Please design the fast intermediate gear of a small servo. It spins free on a fixed 1 mm steel pin at up to 7,600 rpm, greased, in air that may be damp.

Measure heights from the boss round the pin. A 10-tooth motor pinion, module 0.2, stands 3.3 mm away and has teeth from 0.3 to 2.3 mm. The gear must slow it 2.3:1. It then drives a 51-tooth wheel, module 0.2, 6.1 mm away, which occupies 0.2 to 1.0 mm. Seen from the pin, the two axes are 93° apart. All teeth have a 25° pressure angle. They are not of standard thickness: at the pitch circle the motor pinion's are 0.374 mm thick and the driven wheel's 0.194 mm. Across the tips the motor pinion measures 2.52 mm and the driven wheel 10.46 mm.

A rib 2.25 mm up limits the gear's rise. The nearest wall is 2.57 mm from the pin's axis. Torque reaches 4.4 mN·m when the motor stalls. Yearly need: 200,000.

The centres settle the teeth: 33 in all at 3.3 mm gives 23 on the wheel, and 61 at 6.1 mm gives 10 on the pinion. The mates settle their thickness at the pitch circle: 0.214 mm on the wheel, 0.374 mm on the pinion.

The driven wheel lies low, so the pinion goes underneath and the wheel on top. The wheel is 0.8 mm thick and 4.88 mm across, which clears the wall by 0.13 mm and passes 0.3 mm above the driven wheel.

It is unfilled polyamide, injection moulded: both sets of teeth and the bore come out in line, and the torque is small. Backlash of 0.04 mm on the wheel and 0.06 on the pinion leaves room to swell.

Plain hubs 0.1 mm high at both ends carry the thrust, so teeth never rub on boss or rib. End play is 0.05 mm at each. The bore is 1.04 mm.

Three gates of 0.5 mm feed the wheel's face evenly. They break off in wells 0.25 mm deep outside the hub, where a stub touches nothing.

The model, in build123d:

```python
"""First gear, modelled upside down: z = 0 is the wheel's upper face, which runs 2.1 mm above the boss, and z points down to the boss.

DECK_BOSS_TOP and the z of each stage are heights from the servo's base.
"""

import math
from collections import namedtuple
from build123d import *

LEAD_IN = 0.2
RUN_PLAY, END_PLAY = 0.04, 0.05  # of a gear: in its bore, and at each thrust face
FIRST_PIN_D = 1
DECK_BOSS_TOP = 18.4
Stage = namedtuple("Stage", "module pinion wheel pinion_tip wheel_tip clearance thick backlash z face")
STAGES = [
    Stage(0.2, 10, 23, 1.3, 0.7, 0.3, 0.4, 0.04, 19.7, 0.8),
    Stage(0.2, 10, 51, 1.3, 0.65, 0.4, 0.45, 0.06, 18.6, 0.8),
    Stage(0.35, 11, 29, 1.17, 0.65, 0.35, 0.2, 0.07, 19.7, 1),
    Stage(0.5, 8, 20, 1.13, 0.65, 0.3, 0.2, 0.08, 21, 1.9),
    Stage(0.5, 8, 20, 1.13, 0.65, 0.3, 0.2, 0.08, 23.2, 4.3),
]
PRESSURE_ANGLE = 25
HUB_H = 0.1
FIRST_HUB_D = 1.8  # on the first wheel
Gates = namedtuple("Gates", "radius d well_d")
FIRST_GATES = Gates(1.4, 0.5, 0.9)
GATE_COUNT = 3
GATE_WELL_DEPTH = 0.25
ON_BASE = (Align.CENTER, Align.CENTER, Align.MIN)
HANGING = (Align.CENTER, Align.CENTER, Align.MAX)
Teeth = namedtuple("Teeth", "module count tip depth clearance thick backlash")


def pinion_of(stage):
    return Teeth(stage.module, stage.pinion, stage.module * (stage.pinion / 2 + stage.pinion_tip), stage.module * (stage.pinion_tip + stage.wheel_tip), stage.clearance, stage.thick, stage.backlash)


def wheel_of(stage):
    return pinion_of(stage)._replace(count=stage.wheel, tip=stage.module * (stage.wheel / 2 + stage.wheel_tip), thick=-stage.thick)


def polar(radius, degrees):
    return radius * math.cos(math.radians(degrees)), radius * math.sin(math.radians(degrees))


def wheel_top(k):
    return STAGES[k].z + STAGES[k].face


def level(z):
    return Plane.XY.offset(z)


def gear_outline(z, teeth):
    """Involute teeth with round roots; one tooth points along +X."""
    alpha, pitch = math.radians(PRESSURE_ANGLE), 360 / teeth.count
    base, tip = teeth.module * teeth.count / 2 * math.cos(alpha), teeth.tip
    root, foot = tip - teeth.depth - teeth.clearance * teeth.module, max(base, tip - teeth.depth)
    involute = lambda angle: math.tan(angle) - angle
    thickness = (math.pi / 2 + teeth.thick - teeth.backlash / teeth.module / 2) / teeth.count
    radii = [foot + (tip - foot) * share for share in (0, 0.1, 0.3, 0.6, 1)]
    flank = [(r, math.degrees(thickness + involute(alpha) - involute(math.acos(base / r)))) for r in radii]
    with BuildSketch(level(z)) as gear:
        with BuildLine():
            for middle in (k * pitch for k in range(teeth.count)):
                rising, falling = ([polar(r, middle + side * half) for r, half in flank] for side in (-1, 1))
                Spline(*rising)
                Line(rising[-1], falling[-1])
                Spline(*falling[::-1])
                ThreePointArc(falling[0], polar(root, middle + pitch / 2), polar(foot, middle + pitch - flank[0][1]))
        make_face()
    return gear.sketch


def gate_wells(gates):
    """The wells in a wheel's flat face, at z = 0: the tool to cut them with."""
    with BuildPart() as wells:
        with PolarLocations(gates.radius, GATE_COUNT):
            Cone(gates.well_d / 2, gates.well_d / 2 - GATE_WELL_DEPTH / 2, GATE_WELL_DEPTH, align=ON_BASE)
    return wells.part


k = 0
shaft_d = FIRST_PIN_D
height = wheel_top(0) - DECK_BOSS_TOP - END_PLAY
gates = FIRST_GATES
hub_d = FIRST_HUB_D

driven, pinion = STAGES[k], pinion_of(STAGES[k + 1])
with BuildPart() as gear:
    extrude(gear_outline(0, wheel_of(driven)), amount=driven.face)
    extrude(gear_outline(driven.face, pinion), amount=height - HUB_H - driven.face)
    Cylinder(pinion.tip - pinion.depth - 1.1 * pinion.clearance * pinion.module, height, align=ON_BASE)
    if hub_d:
        Cylinder(hub_d / 2, HUB_H, align=HANGING)
    add(gate_wells(gates), mode=Mode.SUBTRACT)
    with Locations((0, 0, height)):
        Hole((shaft_d + RUN_PLAY) / 2)
    chamfer(gear.faces().sort_by(Axis.Z)[0].inner_wires().sort_by_distance((0, 0, 0))[0].edges(), LEAD_IN / 2)

result = gear.part
```
